Below each lower motor of a spraying drone hangs either a spray lance or an aerial, which must stand still while the rotor turns round its support. This support is fixed in a reamed 18 mm hole, 11 mm deep, in the motor base; take the hole's upper face as zero and measure downward. It passes through a rotating shaft with a 20 mm bore, and the rotor's last part on the axis ends at 99 mm. The lance grips a 17.8 mm round from 104 mm, needs a 4 mm cross hole at 110 mm against turning, and is backed by a thin M18 x 1 nut at 120 mm; the aerial screws onto the same M18 x 1 thread. An 8 mm hose and a 5 mm cable run down the inside. The lance weighs 0.4 kg, centred at about 260 mm, and sees 3 g. Above the hole there is room for a round of 21.5 mm. Yearly quantity: 80,000, exposed to spray.

Hose and cable side by side need 13 mm, and the turning shaft leaves 20 mm. A tube with a 14 mm bore and a 17.8 mm outside fits between them and keeps 1.1 mm clear of the rotating bore all round.

I turn it from 6061-T6 tube in one clamping, then drill the cross hole and anodise it. A 21 mm head, 3 mm thick, stops it from pulling down through the base. Below the head, 11 mm is turned to 18.05 mm for a press fit.

The lance bends it most just under the seat: 0.4 x 9.81 x 3 x 0.25 = 2.9 N m over 342 mm³, or 9 MPa. Aluminium is ample, and lighter than steel.

The last 14 mm carry the M18 x 1 thread, behind a 2 mm relief groove. Total length below the head is 130 mm, enough for the lance's grip, its nut and the aerial's socket.

CAD program (build123d, mm):

```python
"""Adapter shaft. Stands still inside the lower motor's shaft; z runs down from under its head, to an M18 x 1 thread."""

from math import acos, cos, tan
from build123d import *

ADD = Mode.ADD
CUT = Mode.SUBTRACT
HERE = Location()
END, SIDE = Plane.YZ.location, Plane.XZ.location  # sketch planes: (y, z) along +x, and (x, z) along -y
DECK = 44
ADAPTER_D, ADAPTER_BORE, ADAPTER_HEAD, ADAPTER_Z, ADAPTER_L, ADAPTER_THREAD = 18, 14, 21, 33, 130, 14
LANCE_PEG = -143
PEG_D = 4


def outline(points, inset=0.0):
    """A sketch through corners (x, y) or (x, y, radius), moved inward by inset."""
    p = [Vector(q[0], q[1]) for q in points]
    hand = 1 if sum(a.cross(b).Z for a, b in zip(p, p[1:] + p[:1])) > 0 else -1
    turns = []
    for k, here in enumerate(p):
        a, b = (here - p[k - 1]).normalized(), (p[(k + 1) % len(p)] - here).normalized()
        corner = here + Vector(-a.Y - b.Y, a.X + b.X) * (hand * inset / (1 + a.dot(b)))
        if len(points[k]) < 3 or not points[k][2]:
            turns.append([corner])
            continue
        r = max(points[k][2] - inset * (1 if a.cross(b).Z * hand > 0 else -1), 0.1)
        half = acos(a.dot(b)) / 2
        turns.append([corner - a * r * tan(half), corner + (b - a).normalized() * (r / cos(half) - r), corner + b * r * tan(half)])
    edges = []
    for k, t in enumerate(turns):
        edges += [Edge.make_line(turns[k - 1][-1], t[0])] + ([Edge.make_three_point_arc(*t)] if len(t) == 3 else [])
    return Face(Wire(edges))


def spun(points, at=HERE, mode=ADD):
    """Revolves a half section (r, z) about z."""
    return revolve(at * SIDE * outline(points), Axis(spot(at), way(at)), mode=mode)


def spot(at, x=0.0, y=0.0, z=0.0):
    return (at * Pos(x, y, z)).position


def way(at, x=0.0, y=0.0, z=1.0):
    return (spot(at, x, y, z) - at.position).normalized()


def hole(at, d, depth, **more):
    """A drilled hole along -z of its place; depth is to the drill's point."""
    return dict(at=list(at.position), along=list(way(at, 0, 0, -1)), d=d, depth=depth, **more)


def drill(holes):
    for h in holes:
        at, r = Plane(h["at"], z_dir=h["along"]).location, h.get("ream", h["d"]) / 2
        mouth = [(h["tap"] / 2, 0), (h["tap"] / 2, h["tap_depth"]), (r, h["tap_depth"])] if "tap" in h else [(r, 0)]
        spun([(0, 0), *mouth, (r, h["depth"] - 0.6 * r), (0, h["depth"])], at, CUT)
        if "countersink" in h:
            spun([(0, 0), (h["countersink"] / 2, 0), (0, h["countersink"] / 2)], at, CUT)


def tube_hole(at, d, tube):
    """A hole across a tube that runs along z."""
    return hole(at * END * Pos(0, 0, tube / 2), d, tube + 3)


ADAPTER_PRESS, ADAPTER_SHANK, ADAPTER_SEAT = ADAPTER_D + 0.05, ADAPTER_D - 0.2, DECK - ADAPTER_Z
ADAPTER_HOLES = [tube_hole(Pos(0, 0, -LANCE_PEG - ADAPTER_Z) * Rot(0, 0, 90), PEG_D, ADAPTER_SHANK)]

r, b, relief = ADAPTER_D / 2, ADAPTER_BORE / 2, ADAPTER_L - ADAPTER_THREAD
with BuildPart() as p:
    spun([(b, -3), (ADAPTER_HEAD / 2, -3), (ADAPTER_HEAD / 2, 0), (ADAPTER_PRESS / 2, 0), (ADAPTER_PRESS / 2, ADAPTER_SEAT), (ADAPTER_SHANK / 2, ADAPTER_SEAT + 1),
          (ADAPTER_SHANK / 2, relief - 2), (r - 0.7, relief - 2), (r - 0.7, relief), (r, relief), (r, ADAPTER_L - 0.7), (r - 0.7, ADAPTER_L), (b, ADAPTER_L)])
    drill(ADAPTER_HOLES)

result = p.part
```
